A robot's charging dock has a hollow base, open below. This part closes it, so that neither fingers nor a wet floor reach the 19 V parts, and props up the deck under the tower. Datum: floor level at the middle of the front edge, y to the rear, mm.

- Base outside: 104 wide at y = 0, 180 at y = 108, with an arched back to y = 131; front corners radius 20, rear 7. Its walls are 2.2 thick.
- Inner roof: z 2 at the front edge, rising to z 8 at y = 72, then level.
- An island, 41 wide with a round end at y = 42, reaches the floor from the front.
- Screw heads of the live contacts hang down to z = 2.2 at (±31, 90).
- Bosses for 2.2 screws open at z = 8, at (±44, 86) and (±50, 112).
- It stands on household floors; no screw may scratch them.
- 50,000 a year.

Under the contacts there is 2.2 mm of height, so the plate is 1.5 mm thick and passes 0.7 mm below the live screw heads. ABS insulates them, and moulding gives the plate its posts in the same shot.

The outline follows the base 2.4 mm inside its edge, 0.2 mm clear of the walls. A round-ended opening from the front clears the island, so the plate is U-shaped.

Eight hollow posts, 8 mm across, rise to the roof at z = 8. Four take the screws. The other four stand at (0, 77), (0, 115) and (±57, 77), and prop the deck between them, so that pressing on the tower doesn't bend it.

The posts are cored from below to 5 mm, which keeps their walls at about 1.5 mm like the plate. The screw heads sit at the top of these cores, more than 4 mm above the floor, and can't scratch it.

The model, in FreeCAD:

```python
"""Dock sole."""

import math

import FreeCAD as App
import Part
from FreeCAD import Vector


def both(*points):
    """Points on the right side, then their mirror images on the left."""
    return [*points, *((-x, *rest) for x, *rest in points)]


THIN = 2.0
DRAFT = 1.0
SMALL_CLEAR = 2.5
DOCK_TOE, DOCK_CORNER, DOCK_BACK = 52, (90, 108), 131
DOCK_DECK = 10
SOLE_SCREWS, SOLE_PROPS, SOLE = both((44, 86), (50, 112)), [(0, 77), (0, 115), *both((57, 77))], 1.5


def tapered(points, d, z0, z1, draft=DRAFT):
    """Round solids that have diameter d at z0 and narrow toward z1."""
    top = d / 2 - (z1 - z0) * math.tan(math.radians(draft))
    return [Part.makeCone(d / 2, top, z1 - z0, Vector(x, y, z0)) for x, y in points]


def holes(points, d, z0, z1):
    return [Part.makeCylinder(d / 2, z1 - z0, Vector(x, y, z0)) for x, y in points]


def sole_plan(z, taper):
    """The outline of the sole at height z, drawn in by taper all round."""
    inset = 2.4 + taper
    toe_r, corner_r = 20, 7

    # The arc of the back, through both corners
    rise = DOCK_BACK - DOCK_CORNER[1]
    back_r = (DOCK_CORNER[0] ** 2 + rise ** 2) / (2 * rise)
    back_c = Vector(0, DOCK_BACK - back_r, 0)

    # The right side, from toe to corner
    toe = Vector(DOCK_TOE, 0, 0)
    along = (Vector(*DOCK_CORNER, 0) - toe).normalize()
    out = Vector(along.y, -along.x, 0)

    # Centres of the roundings at the toe and at the corner
    toe_c = Vector(DOCK_TOE - toe_r * (1 + out.y) / out.x, toe_r, 0)
    start = toe - out * corner_r
    q = start - back_c
    b = q.dot(along)
    corner_c = start + along * (-b + math.sqrt(b ** 2 - q.dot(q) + (back_r - corner_r) ** 2))

    def rounding(centre, r, n0, n1):
        middle = (n0 + n1).normalize()
        return [centre + n * (r - inset) + Vector(0, 0, z) for n in (n0, middle, n1)]

    def left(p):
        return Vector(-p.x, p.y, p.z)

    t0, t1, t2 = rounding(toe_c, toe_r, Vector(0, -1, 0), out)
    c0, c1, c2 = rounding(corner_c, corner_r, out, (corner_c - back_c).normalize())

    # The round-ended slot, open at the front
    slot_r = 45.4 / 2 + taper
    slot_y = -19 + (126.4 - 45.4) / 2
    s0, s1 = Vector(slot_r, inset, z), Vector(slot_r, slot_y, z)

    curves = [
        Part.LineSegment(s0, t0),
        Part.Arc(t0, t1, t2),
        Part.LineSegment(t2, c0),
        Part.Arc(c0, c1, c2),
        Part.Arc(c2, Vector(0, DOCK_BACK - inset, z), left(c2)),
        Part.Arc(left(c2), left(c1), left(c0)),
        Part.LineSegment(left(c0), left(t2)),
        Part.Arc(left(t2), left(t1), left(t0)),
        Part.LineSegment(left(t0), left(s0)),
        Part.LineSegment(left(s0), left(s1)),
        Part.Arc(left(s1), Vector(0, slot_y + slot_r, z), s1),
        Part.LineSegment(s1, s0),
    ]
    return Part.Wire([c.toShape() for c in curves])


sole = Part.makeLoft([sole_plan(0, 0), sole_plan(SOLE, SOLE * math.tan(math.radians(2)))], True, True)
sole = sole.multiFuse(tapered(SOLE_PROPS + SOLE_SCREWS, 8, 1, DOCK_DECK - THIN)).removeSplitter()
for tool in tapered(SOLE_PROPS + SOLE_SCREWS, 5, 0, DOCK_DECK - THIN - SOLE):
    sole = sole.cut(tool)
for tool in holes(SOLE_SCREWS, SMALL_CLEAR, 0, DOCK_DECK):
    sole = sole.cut(tool)

result = sole
Part.show(result)
```
